- Joins two AAA cells in series at one end of the cell box in a toy's remote: 3 V, 60 mA.
- Datum: the box's centreline, heights from the remote's underside.
- The cells lie side by side, axes 5.5 mm each side of the centreline at a height of 6.8 mm. One shows its plus here, the other its minus.
- A coil spring, 4.4 mm inside, is soldered on for the minus and must sit central. Spring forces are up to 3.1 N a cell.
- Seat: a slot 0.8 mm deep along the end wall, between plastic cheeks 20.4 mm apart, with its roof at 12.2 mm. Ribs 1.2 mm thick stand in front of it, so the plus needs something to meet.
- It is pushed up into the slot from below and must stay there when cells are changed.
- 100,000 a year.

One flat plate across both cells needs no wire. Brass C260 forms well, solders and conducts; nickel plating keeps the contact faces clean. At 0.3 mm it slips easily into the 0.8 mm slot.

Two equal dimples, 1 mm high, lie on the cell axes. One reaches out between the ribs to meet the plus. The other centres the spring: its base is 4.2 mm across, inside the coil's 4.4 mm. Equal dimples also mean that the plate has no left or right before the spring is soldered on.

The plate is 20 mm wide, and a barb on each edge stands out 0.55 mm, so it bites about 0.35 mm into each cheek. The barb rises gently over 1.5 mm on the leading side and falls back in 0.4 mm, so it goes in easily and resists coming out. One die cuts the outline and forms the dimples.

The part in OpenSCAD (millimetres):

```openscad
// Cell bridge, drawn lying flat: x from the box's centreline, y the height from the remote's underside, dimples toward +z, where the cells lie.

$fn = 96;
eps = 0.01;

CELL_X = 5.5;
CELL_Z = 6.8;
BOX_ROOF = 12.2;
STRIP_T = 0.3;
CONTACT_W = 9;
CONTACT_Z = [1.9, BOX_ROOF];
CORNER_R = 0.4;
BARB = 0.55;
BARB_Z = 9.5;
DIMPLE_D = 2.2;  // meets a cell's plus, or centres a spring
DIMPLE_H = 1;

half = CELL_X + CONTACT_W / 2;
dimples = [-CELL_X, CELL_X];

// A barb on each edge bites into the remote's shell.
module contact_outline() {
    low = CONTACT_Z[0];
    high = CONTACT_Z[1];
    offset(r = CORNER_R) offset(delta = -CORNER_R)
        translate([-half, low]) square([2 * half, high - low]);
    polygon([
        [half, BARB_Z - 0.4], [half + BARB, BARB_Z], [half, BARB_Z + 1.5],
        [-half, BARB_Z + 1.5], [-half - BARB, BARB_Z], [-half, BARB_Z - 0.4]
    ]);
}

// A 45 degree cone on height z, run on below it by eps.
module dimple_cones(z) {
    for (x = dimples)
        translate([x, CELL_Z, z - eps])
            cylinder(h = DIMPLE_H + eps, r1 = DIMPLE_D / 2 + DIMPLE_H + eps, r2 = DIMPLE_D / 2);
}

difference() {
    union() {
        linear_extrude(STRIP_T) contact_outline();
        dimple_cones(STRIP_T);
    }
    dimple_cones(0);
}
```
